- One of the links that keep a robot's tool flange level. It runs behind the lower arm between two ball ends.
- Ball centres: 560 mm apart, to be set finely at assembly without taking the ends off their pins.
- Ball ends: M16 female, threads 28 mm deep, mouth 64 mm from the ball's centre. One can be had left-handed.
- A lock nut, 8 mm thick, bears on each mouth.
- Force: 1.4 kN, pull or push, braking included.
- Indoors; set with ordinary spanners.
- Needed: 300 a year.

Fine setting in place calls for a turnbuckle: a right-hand thread at one end and a left-hand one at the other. One turn changes the length by 4 mm, and the lock nuts then hold it.

With 22 mm of thread in each ball end the rod is 476 mm long. Each M16 end is 38 mm long, which leaves room for the nut and some travel. The 13 mm thread relief is the weakest place: 1,400 / 133 = 11 MPa.

Pushing is no danger either. A 20 mm bar, pinned 560 mm apart, buckles at about 52 kN. I turn it from C45 bar and mill two flats, 17 mm across and 40 mm long, near one end for a spanner.

CAD program (build123d, mm):

```python
"""Rear rod."""

from build123d import *

def oblong(u0, v0, u1, v1, r=0):
    return [(u0, v0, r), (u1, v0, r), (u1, v1, r), (u0, v1, r)]


def facing(way, x=0.0, y=0.0, z=0.0):
    """The plane through a point that looks along +X, -X, +Y, -Y, +Z or -Z."""
    normal = [(1 if way[0] == "+" else -1) * (axis == way[1]) for axis in "XYZ"]
    return Plane((x, y, z), x_dir=(0, 1, 0) if way[1] == "X" else (1, 0, 0), z_dir=normal)


STOCK = 3  # a milled flat is cleared to four times this height above it
LOWER_L = 560
ROD_D, ROD_THREAD, ROD_END_L, ROD_ENGAGED = 20, 38, 64, 22
ROD_FLATS, ROD_FLAT_L, ROD_FLAT_AT = 17, 40, 68  # for a spanner, this far from the rod's end
REAR_ROD_HALF = LOWER_L / 2 - ROD_END_L + ROD_ENGAGED


def sketch(corners, plane=Plane.XY):
    """A polygon through (u, v) or (u, v, corner radius)."""
    points = [c[:2] for c in corners]
    if sum(a[0] * b[1] - a[1] * b[0] for a, b in zip(points, points[1:] + points[:1])) < 0:
        points.reverse()
    with BuildSketch(plane) as outline:
        Polygon(*points, align=None)
        for u, v, radius in (c for c in corners if len(c) > 2 and c[2]):
            fillet(outline.vertices().sort_by_distance((u, v, 0))[0], radius)
    return outline.sketch


def disc(d, plane=Plane.XY, spots=((0, 0),)):
    with BuildSketch(plane) as outline:
        with Locations(*spots):
            Circle(d / 2)
    return outline.sketch


def prism(corners, low, high, plane=Plane.XY, mode=Mode.ADD):
    return extrude(sketch(corners, plane.offset(low)), high - low, dir=plane.z_dir, mode=mode)


def rounds(d, low, high, plane=Plane.XY, spots=((0, 0),), mode=Mode.ADD):
    return extrude(disc(d, plane.offset(low), spots), high - low, dir=plane.z_dir, mode=mode)


def turned(profile, plane=Plane.XY, mode=Mode.ADD):
    """Revolves (radius, height) or (radius, height, corner radius) about the plane's normal."""
    section = Plane(plane.origin, x_dir=plane.x_dir, z_dir=-plane.y_dir)
    return revolve(sketch(profile, section), Axis(plane.origin, plane.z_dir), mode=mode)


def skim(face, size):
    """Takes the stock off a face, within a diameter or an outline."""
    if isinstance(size, list):
        prism(size, 0, 4 * STOCK, face, Mode.SUBTRACT)
    else:
        rounds(size, 0, 4 * STOCK, face, mode=Mode.SUBTRACT)


def rod_end_profile(half):
    """From the bar to the tip of an M16 end, with the thread's relief."""
    shoulder = half - ROD_THREAD
    return [(ROD_D / 2, shoulder - 1), (ROD_D / 2 - 1, shoulder), (6.5, shoulder), (6.5, shoulder + 4), (8, shoulder + 4), (8, half - 1.5), (6.5, half)]


def rod_flats(half):
    return [facing(way, side * ROD_FLATS / 2, 0, half - ROD_FLAT_AT) for way, side in (("+X", 1), ("-X", -1))]


half = REAR_ROD_HALF

end = rod_end_profile(half)
with BuildPart() as rod:
    turned([(0, -half), *[(r, -z) for r, z in end[::-1]], *end, (0, half)])
    for flat in rod_flats(half):
        skim(flat, oblong(-ROD_D, -ROD_FLAT_L / 2, ROD_D, ROD_FLAT_L / 2))

result = rod.part
```
